Twelve tools hang round the rim of a horizontal disc, which a geared servo turns from above. This part joins the disc to the servo's shaft.

Datum: disc's top face, on its axis.
- The disc is 10 mm thick, fixed by four M6 screws from below on a 68 mm circle. Openings in it begin 70 mm from the axis.
- The shaft is 20 mm in diameter and comes down to 77 mm above the disc. It has a 6 mm key, 36 mm long inside this part, whose top is 12.5 mm from the axis.
- A spacer, 18 mm in diameter, fills the space below the shaft; a centre screw through it carries the weight.
- The servo's support plate is 127 mm above the disc.
- Torque: 28 N·m, peak 65. Tools on one side only tilt it with 60 N·m.
- 60 a year.

The part is round except for its key, so it is turned from 6061-T6 bar, then drilled and broached.

A flange 90 mm in diameter and 15 mm thick spreads the tilting load on the disc. It takes the four M6 threads and stays 25 mm inside the disc's openings. Above it a 40 mm neck rises to 122 mm, 5 mm short of the support plate, so that it grips 45 mm of the shaft. At the neck's foot, 60 N·m gives about 10 MPa.

The 20 mm bore runs right through and also takes the spacer. The 6 mm keyway runs the full length, as a broach needs. At peak torque the key presses with 6,500 N on 2.5 × 36 mm, about 72 MPa, which this alloy carries.

An M6 set screw, 107 mm up, bears on the key and takes out its play. Small lead-ins at the top of the bore help the hub onto the shaft.

CAD program (CadQuery, mm):

```python
"""Disc hub."""

import cadquery as cq

CARRIER_Z = 1525
GEARED_SHAFT = 20
KEY_W = 6
KEYWAY_TO = 12.8
TOOL_Z = 1420
DISC_T = 10
FORK_T = 8
GROOVE_Z = -18
FORK_TOP = TOOL_Z + GROOVE_Z + FORK_T / 2 + 0.1
DISC_Z = FORK_TOP - FORK_T - DISC_T

SET_SCREW_Z = -20


def keyway(body, length, screw_z):
    """On +x in a hub of 40, with an M6 set screw over the key."""
    key = cq.Workplane("XY").box(KEYWAY_TO, KEY_W, length, centered=(False, True, False))
    screw = (
        cq.Workplane(cq.Plane(origin=(20, 0, screw_z), xDir=(0, 0, -1), normal=(-1, 0, 0)))
        .circle(6 / 2)
        .extrude(20 - KEYWAY_TO)
    )
    return body.cut(key).cut(screw)


HUB_L = CARRIER_Z - 5 - DISC_Z - DISC_T
HUB_PROFILE = [(GEARED_SHAFT / 2, 0), (44, 0), (45, 1), (45, 15), (20, 15), (20, HUB_L - 1), (19, HUB_L), (GEARED_SHAFT / 2 + 0.5, HUB_L), (GEARED_SHAFT / 2, HUB_L - 0.5)]
HUB_SET_Z = CARRIER_Z + SET_SCREW_Z - DISC_Z - DISC_T

hub = cq.Workplane("XZ").polyline(HUB_PROFILE).close().revolve(360, (0, 0, 0), (0, 1, 0))
hub = hub.cut(cq.Workplane("XY").polarArray(34, 45, 360, 4).circle(6 / 2).extrude(15))
hub = keyway(hub, HUB_L, HUB_SET_Z)

result = hub
```
